A conveyor roller needs its driven shaft end. Datum is the roller's end face, outward positive.

- Inward: a welded-in steel plug with a 45 mm bore, 40 mm deep. The shaft is welded to it.
- 43 to 53 mm: frame plate with a 34 mm hole.
- 55 to 89 mm: inner ring of a 25 mm bearing, to be stopped on its inner side; its balls run at 69 mm.
- 95 to 207 mm: gearbox with a 25 mm hollow shaft, driven by an 8 x 7 x 50 mm key.

Torque is 100 N m, 200 at starting. The belt loads each of the roller's two bearings with 1.9 kN. The gearbox hangs on the shaft with 16 kg, and at starting its torque arm adds 1.3 kN, 88 mm from the datum. Yearly number: 120.

The shaft must weld well and still carry torque, so I turn it from S355 bar, which welds more safely than a carbon shaft steel. Inside the plug and out to 38 mm it is 45 mm thick; that gives a 10 mm fillet weld solid metal to hold.

It steps to 30 mm before the frame plate and passes the hole with 2 mm all round. At 55 mm the step down to 25 mm stops the bearing's ring. The 25 mm end runs to 207 mm, flush with the gearbox. Starting torque twists it at 200,000 / 3070 = 65 MPa, and belt, gearbox and torque arm together bend it at about 30 MPa beside the bearing. The keyway is milled 4 mm deep, centred at 160 mm. The shaft is round, so the keyway's side walls are only 3.3 mm high. There the key presses with 16 kN on 3.3 x 42 mm, 115 MPa, a third of the steel's yield strength.

The part in CadQuery (millimetres):

```python
"""Drive journal."""

import cadquery as cq

CELL = 40
CONVEYOR_Y = 635
CONVEYOR_OUT = CONVEYOR_Y + CELL / 2
ROLLER = (80, 4, 1224)
END_PLATE_T = 10
PLUG_L = 40
PLUG_BORE = 45
DRIVE_SHAFT_D = 25
JOURNAL_NECK_L, JOURNAL_COLLAR_D = 38, 30  # a journal is thick under its 10 mm fillet weld, and steps down before the head plate
PLATE_OUT = CONVEYOR_OUT + END_PLATE_T
DRIVE_JOURNAL_L = 207
KEY = (50, 8, 7)
KEY_AT = 160
KEY_DEEP = 4
Y = (0, 1, 0)
Z = (0, 0, 1)
ROLLER_END = ROLLER[2] / 2


def spin(profile):
    """A turned shape from its (radius, z) corners."""
    return cq.Workplane("XZ").polyline(profile).close().revolve(360, (0, 0), (0, 1))


def journal_profile(length):
    neck, collar, seat, shoulder = (PLUG_BORE - 0.05) / 2, JOURNAL_COLLAR_D / 2, (DRIVE_SHAFT_D - 0.02) / 2, PLATE_OUT + 2 - ROLLER_END
    return [(0, -PLUG_L), (neck - 1, -PLUG_L), (neck, 1 - PLUG_L), (neck, JOURNAL_NECK_L), (collar, JOURNAL_NECK_L), (collar, shoulder),
            (seat, shoulder), (seat, length - 1), (seat - 1, length), (0, length)]


keyway = (
    cq.Workplane(cq.Plane((0, DRIVE_SHAFT_D / 2 - KEY_DEEP, KEY_AT), xDir=Z, normal=Y))
    .slot2D(*KEY[:2])
    .extrude(KEY[2])
)

result = spin(journal_profile(DRIVE_JOURNAL_L)).cut(keyway)
```
